- Holds the two charging pads at the rear of a mobile robot, where a dock's sprung pins press on them.
- The pads are copper, 22 x 14 x 3 mm, 32 mm apart between centres. They carry 8 A at 29.4 V, must not turn, and must stand proud of their holder.
- An M3 screw through each pad clamps a ring terminal at the back. A metal sleeve, 5 mm outside and 4.5 mm long, lies between pad and terminal, so that the current path stays tight.
- The holder sits on a bare aluminium ear, 96 mm wide, with M3 threads 39 mm either side of the middle. The ear is open behind the terminals.
- Lint settles on it. 1,500 a year.

Bare live pads sit next to a bare aluminium ear, so the holder must insulate. Acetal does, absorbs little water and mills cleanly. But it burns readily (UL 94 HB), and lint settles here: 0.1 ohm of dirt on a pad makes 8² x 0.1 = 6.4 W of heat. So the holder is FR4 glass epoxy, a V-0 sheet, which insulates as well. The part is a plain plate with two pockets, so I cut it from 6 mm sheet and mill it, with no mould to pay back. The glass calls for carbide cutters, and its dust for extraction.

Each pocket is 22.4 x 14.4 mm and 1.7 mm deep. It keeps the pad from turning and lets about half its thickness stand out for the pins. Below it a floor of 4.3 ± 0.05 mm remains, measured from the back, so the 4.5 mm sleeve stands about 0.2 mm proud and the screw clamps metal on metal. A floor as long as the sleeve would leave no margin: 0.1 mm too thick, it takes the clamp itself, and its creep then loosens the joint. Here even a sleeve 0.1 mm short stands 4.4 - 4.35 = 0.05 mm proud of the thickest floor. Pad, sleeve and terminal can shift together by the 0.2 mm: the pad stands out by 1.5 mm at most, and by 1.3 mm when the pins press it onto the floor.

Between the pockets 9.6 mm of glass epoxy parts the two poles. The sleeves pass through 5.1 mm holes. The plate is 92 x 24 mm, which fits the ear and leaves room for two 3.4 mm screw holes outside the pads.

CAD program (CadQuery, mm):

```python
"""Contact block."""

import cadquery as cq

CLEAR = {3: 3.4, 4: 4.5, 5: 5.5, 8: 9}
CHARGE_BLOCK = (92, 24, 6)  # FR4 sheet, V-0
CHARGE_SCREWS = 39
CONTACT, CONTACT_PITCH, CONTACT_SUNK = (22, 14, 3), 32, 1.5
SLEEVE_HOLE = 5.1
SLEEVE_PROUD = 0.2  # the sleeve outreaches the pocket's floor, so that the screw clamps metal on metal
CONTACTS = [side * CONTACT_PITCH / 2 for side in (-1, 1)]
POCKET = (CONTACT[0] + 0.4, CONTACT[1] + 0.4, 2.5)

pocket_depth = CONTACT_SUNK + SLEEVE_PROUD
pockets = (
    cq.Workplane("XY", origin=(0, 0, CHARGE_BLOCK[2] - pocket_depth))
    .pushPoints([(x, 0) for x in CONTACTS])
    .rect(*POCKET[:2])
    .extrude(pocket_depth)
    .edges("|Z")
    .fillet(POCKET[2])
)

result = (
    cq.Workplane("XY")
    .box(*CHARGE_BLOCK, centered=(True, True, False))
    .edges("|Z")
    .fillet(3)
    .cut(pockets)
)
for size, places in ((SLEEVE_HOLE, CONTACTS), (CLEAR[3], (-CHARGE_SCREWS, CHARGE_SCREWS))):
    result = (
        result.copyWorkplane(cq.Workplane("XY", origin=(0, 0, CHARGE_BLOCK[2])))
        .pushPoints([(x, 0) for x in places])
        .hole(size)
    )
```
